Close the gearbox that turns a robot vacuum's side brush. The datum is the motor's axis at its front face, with x along the train and z down toward the floor.

The case has an open rim at z 17.9, 12.4 mm in radius round x 0 and x 52.8, and screw holes for 2.2 mm screws at (10, 14), (10, -14) and (40, 14). The screws come up through the robot's floor, where their countersunk heads lie, and through your part. Gears run on 2 mm pins at x 13.2, 26.4 and 39.6. The gears end at z 10.4, 13.9 and 17.4, and the pins at 13.2, 16.7 and 18.5. All three pins need support at these ends.

The output shaft at x 52.8 runs in a bronze bush of 6 × 10 × 6 mm, and its gear ends at z 17.1. Your part lies on the robot's floor at z 19.5, which has a 14 mm hole for the output.

Peak output torque is 0.08 N·m at 160 rpm. Hair and dust are outside. Make 100,000 a year.

The pins end at three depths, so the cover is a 1.6 mm plate with three bosses that reach in to 0.15 mm from each gear and keep it in place.

Moulded ABS parts vary in length, and three round holes in line might not all meet their pins. Only the last pin, which bears most, gets a round hole of 2.05 mm. The other two stand in slots of 2.6 × 2.1 mm along the train, which hold them sideways and forgive the rest. The two long bosses are cored from outside to keep their walls even.

A collar of 13.4 mm carries the bush, and passes through the floor's 14 mm hole with 0.3 mm of play all round. It only guides the drive into place; the countersunk screws centre it. The bush stands 0.6 mm proud inside, so the output gear runs against bronze and not against the cover.

The model, in FreeCAD:

```python
"""Brush gear cover."""

import math
import FreeCAD as App
import Part
from FreeCAD import Vector

THIN = 1.6
DRAFT = 0.6
SMALL = 2.2  # thread-forming screws
CLEAR = {SMALL: 2.5}
TIGHT = 0.08
PINION = 12
WHEEL = 32
FINE = 0.6
STEP = FINE * (PINION + WHEEL) / 2
FIRST_LEVEL = 3.6
RISE = 3.5
CLUSTER_L = 6.8
GEAR_PIN = 2
PIN_L = 12
CLUSTERS = [((k + 1) * STEP, FIRST_LEVEL + k * RISE) for k in range(3)]  # along the train, and z from the motor's face
PIN_SLOT = (GEAR_PIN + 0.6, GEAR_PIN + 0.1)
BRUSH_TRAIN = 4 * STEP
BRUSH_DEEP = 17.9
BRUSH_CASE_R = 12.2
BRUSH_SCREWS = [(10, 14), (10, -14), (40, 14)]  # along and across the train


def disc(d, at, start, end, draft=DRAFT):
    """A round prism from start, where it is true to size, to end, toward which it narrows by the draft."""
    base = Vector(at[0], at[1], start)
    way = Vector(0, 0, 1 if end > start else -1)
    length = abs(end - start)
    if not draft:
        return Part.makeCylinder(d / 2, length, base, way)
    return Part.makeCone(d / 2, d / 2 - length * math.tan(math.radians(draft)), length, base, way)


def pill(w, h, at, start, end):
    """A straight prism with round ends, w long in x and h wide."""
    r = h / 2
    x0, x1, y = at[0] - w / 2 + r, at[0] + w / 2 - r, at[1]
    edges = [
        Part.LineSegment(Vector(x0, y - r, start), Vector(x1, y - r, start)).toShape(),
        Part.Arc(Vector(x1, y - r, start), Vector(x1 + r, y, start), Vector(x1, y + r, start)).toShape(),
        Part.LineSegment(Vector(x1, y + r, start), Vector(x0, y + r, start)).toShape(),
        Part.Arc(Vector(x0, y + r, start), Vector(x0 - r, y, start), Vector(x0, y - r, start)).toShape(),
    ]
    return Part.Face(Part.Wire(edges)).extrude(Vector(0, 0, end - start))


def pin_foot(level, deep):
    """Where a cluster gear's pin begins, in a case of that depth."""
    return min(level - 2.4, deep + 0.6 - PIN_L)


def upper_pin_seats(deep, tops):
    """Bosses that reach in from a gear cover to each cluster gear, and their pockets; they steady the pins' ends.

    The last pin, which bears most, locates the cover in a round hole. The others stand in slots along the train, which take up the mouldings' shrinkage.
    """
    bosses, pockets = [], []
    for (u, level), top in zip(CLUSTERS, tops):
        end = pin_foot(level, deep) + PIN_L + 0.05
        bosses.append(disc(4.9, (u, 0), deep, top))
        if u == CLUSTERS[-1][0]:
            pockets.append(disc(GEAR_PIN + 0.05, (u, 0), top, end, 0))
        else:
            pockets.append(pill(*PIN_SLOT, (u, 0), top, end))
        if end < deep - 1:
            # Deep holes, which narrow from their mouths by the draft of their core pins.
            pockets.append(disc(2.4, (u, 0), deep + THIN, end + 1.2))
    return bosses, pockets


case_d = 2 * (BRUSH_CASE_R + 0.2)
plate = pill(BRUSH_TRAIN + case_d, case_d, (BRUSH_TRAIN / 2, 0), BRUSH_DEEP, BRUSH_DEEP + THIN)
ears = [disc(5.4, at, BRUSH_DEEP, BRUSH_DEEP + THIN, 0) for at in BRUSH_SCREWS]
holes = [disc(CLEAR[SMALL], at, BRUSH_DEEP, BRUSH_DEEP + THIN, 0) for at in BRUSH_SCREWS]
bosses, pockets = upper_pin_seats(BRUSH_DEEP, [level + CLUSTER_L + 0.15 for _, level in CLUSTERS])
collar = disc(13.4, (BRUSH_TRAIN, 0), BRUSH_DEEP + THIN, BRUSH_DEEP + 5.4)
bore = [
    Part.makeCone(5.3, 5 - TIGHT / 2, 2.4, Vector(BRUSH_TRAIN, 0, BRUSH_DEEP)),
    Part.makeCylinder(5 - TIGHT / 2, 3, Vector(BRUSH_TRAIN, 0, BRUSH_DEEP + 2.4)),
]

cover = plate.multiFuse(ears + bosses + [collar]).removeSplitter()
for tool in holes + pockets + bore:
    cover = cover.cut(tool)

result = cover.removeSplitter()
Part.show(result)
```
